Inside each box girder of a rail shunter's frame, something must keep the two webs square and make them share the load.

- Webs: 16 mm plate, inner faces 254 mm apart.
- Flanges: inner faces 543 mm apart, top and bottom.
- Weld beads may run along the inside corners of the box.
- The springs of a wheel push up under one web only, with 23 kN. Half of that must cross to the other web here.
- A lifting bar of 85 mm passes through both webs; its axis is 80 mm from this part's middle plane.
- Fitted while one side of the girder is still open. Nothing has to pass through it.
- Needed: 48 a year.

The box fixes the outline at 254 x 543 mm, which leaves the thickness, the corners and any opening to decide.

About 12 kN crosses as shear. Each upright edge bears on its web over 513 mm, and at 16 mm thickness that gives 12,000 / (513 x 16) = 1.5 MPa. Stress would allow a far thinner plate. I keep 16 mm because the webs are cut from it, so these small pieces can come out of the same S235 sheet.

All four corners are cut off by 15 mm. Without that, the part would ride on the beads in the girder's corners and not sit against the webs.

No cable or pipe passes, so there is no window to cut. It is laser-cut flat and welded to the first web and the bottom flange before the second web goes on. That leaves its other upright edge loose, and a loose edge passes no shear. So this edge is welded to the second web from above, before the top flange closes the box. One fillet with a 4 mm throat down its 513 mm carries 12,000 / (513 x 4) = 6 MPa.

The model, in build123d:

```python
"""Diaphragm."""

from build123d import *

TREAD_R = 250
FLANGE_H = 28
AXLE_Z = TREAD_R + FLANGE_H
BOX_GAP = 90
BOX_W = 90
WING_Z = -96
COIL_L = 250
SEAT_T = 8
DECK_Z = 1035
DECK_T = 8
UNDER_DECK = DECK_Z - DECK_T
WEB_T = 16
WEB_Y = BOX_GAP + BOX_W / 2  # the outer web stands over the springs
SOLE_Z = AXLE_Z + WING_Z + COIL_L + 2 * SEAT_T
SOLE_T = 20
CAP_T = 16
WEB_LOW, WEB_HIGH = SOLE_Z + SOLE_T, UNDER_DECK - CAP_T
BEAM_T = 16


def plate(t, outline, holes=(), windows=()):
    """A flat piece from z = 0 to t. holes: (diameter, places); windows: (size, corner radius, places)."""
    with BuildPart() as piece:
        with BuildSketch():
            Rectangle(*outline) if len(outline) == 2 else Polygon(*outline, align=None)
            for d, places in holes:
                with Locations(*places):
                    Circle(d / 2, mode=Mode.SUBTRACT)
            for size, r, places in windows:
                with Locations(*places):
                    RectangleRounded(*size, r, mode=Mode.SUBTRACT)
        extrude(amount=t)
    return piece.part


def both_sides(half):
    """A symmetric outline from its right half, which is given from the bottom up."""
    return [*half, *((-u, v) for u, v in reversed(half))]


half, snipe = WEB_Y - WEB_T / 2, 15

result = plate(BEAM_T, both_sides([(half - snipe, WEB_LOW), (half, WEB_LOW + snipe), (half, WEB_HIGH - snipe), (half - snipe, WEB_HIGH)]))
```
